Background: the last reducer of a robot stands out of the wrist's nose. This part covers it and closes the gap round the turning tool flange. Datum: the housing's front face.

Requirements:
- Reducer: 55 mm across, its fixed case ending 21.5 mm ahead. Six M3 screws on 49 mm pass through it into the housing and must hold it against 23 N·m.
- Tool flange: 40 mm across, turning at up to 120 rpm, from 22 to 33.5 mm ahead. Tools bolt to its front.
- When the wrist bends, the nose folds back between two cheeks 65 mm apart.
- A 3 mm pin in the front face, 26 mm above centre, marks the last axis's zero.
- It gets knocks from workpieces and dust from the workshop.
- Make 1,000 a year.

The cap is a cup with a hole in its floor, turned from 6061 so that it survives knocks with a thin wall. It is 60 mm outside over the 55 mm reducer, which leaves 2.5 mm of wall, and its front rim is 64 mm. That still passes between cheeks 65 mm apart.

The front web is 4.5 mm thick. The reducer's six screws go through it, countersunk, so nothing projects toward the tool and the cap needs no screws of its own. At 3 kN each they grip 6 × 3,000 × 0.15 × 0.0245 = 66 N·m, against a peak of 23.

The web must press on the reducer and not on the housing, so the cup's rear edge stops 0.2 mm short of the housing's face. The hole in the web is 41 mm and leaves 0.5 mm round the flange. That slit stops coarse chips, but alone it would let dust through to the reducer's output bearing. So the web's rear face has a recess 44 mm across and 2.5 mm deep round the hole, for a greased felt ring that rubs on the flange. The ring is cut from 2.5 mm felt with a bore of 39.5 mm and laid in before the cap goes on; the reducer's face then shuts it in. The recess has no chamfer, for only 0.8 mm of wall remains to the screw holes. A reamed 3 mm hole, 2 mm deep, takes the zero pin.

CAD program (CadQuery, mm):

```python
"""Nose cap."""

import math
import cadquery as cq

PILOT_PLAY = 0.03
SMALL_ZERO_PIN = 3
POINT, SINK = math.tan(math.radians(20)) / 2, 2.24  # a drill's point and a countersink, by the diameter

SCREW, SCREW_CLEAR = 3, 3.4
SCREW_COUNT, SCREW_PCD = 6, 49
GEAR_BODY_D = 55
GEAR_FLANGE = 29.5
GEAR_SPIGOT = 8

CAP_D = 60
CAP_RIM = 64
FELT_D, FELT_WIDE = 44, 2.5  # the recess for the felt ring that rubs on the tool flange; its edge stays sharp, close to the screw holes
BORE_D = 41
BOTTOM, STEP, TOP = 0.2, 19, 26
EDGE = 0.8

pilot_r = (GEAR_BODY_D + PILOT_PLAY) / 2
seat = GEAR_FLANGE - GEAR_SPIGOT

# The turned section, with the outer edges chamfered
cap = (
    cq.Workplane("XZ")
    .polyline([
        (CAP_D / 2 - EDGE, BOTTOM),
        (CAP_D / 2, BOTTOM + EDGE),
        (CAP_D / 2, STEP),
        (CAP_RIM / 2 - EDGE, STEP),
        (CAP_RIM / 2, STEP + EDGE),
        (CAP_RIM / 2, TOP - EDGE),
        (CAP_RIM / 2 - EDGE, TOP),
        (BORE_D / 2 + EDGE, TOP),
        (BORE_D / 2, TOP - EDGE),
        (BORE_D / 2, seat + FELT_WIDE),
        (FELT_D / 2, seat + FELT_WIDE),
        (FELT_D / 2, seat),
        (pilot_r, seat),
        (pilot_r, BOTTOM + EDGE),
        (pilot_r + EDGE, BOTTOM),
    ])
    .close()
    .revolve(360, (0, 0, 0), (0, 1, 0))
)

# screws
cap = (
    cap.faces(">Z")
    .workplane(origin=(0, 0, TOP))
    .polarArray(SCREW_PCD / 2, 0, 360, SCREW_COUNT)
    .cskHole(SCREW_CLEAR, SINK * SCREW, 90)
)

# zero hole, in line with the tool pin
ream_depth = 2
drill_d, drill_depth = SMALL_ZERO_PIN - 0.1, ream_depth + 1
zero_hole = (
    cq.Workplane("XZ", origin=(0, 26, TOP))
    .polyline([
        (0, -drill_depth - drill_d * POINT),
        (drill_d / 2, -drill_depth),
        (drill_d / 2, -ream_depth),
        (SMALL_ZERO_PIN / 2, -ream_depth),
        (SMALL_ZERO_PIN / 2, 1),
        (0, 1),
    ])
    .close()
    .revolve(360, (0, 0, 0), (0, 1, 0))
)

result = cap.cut(zero_hole)
```
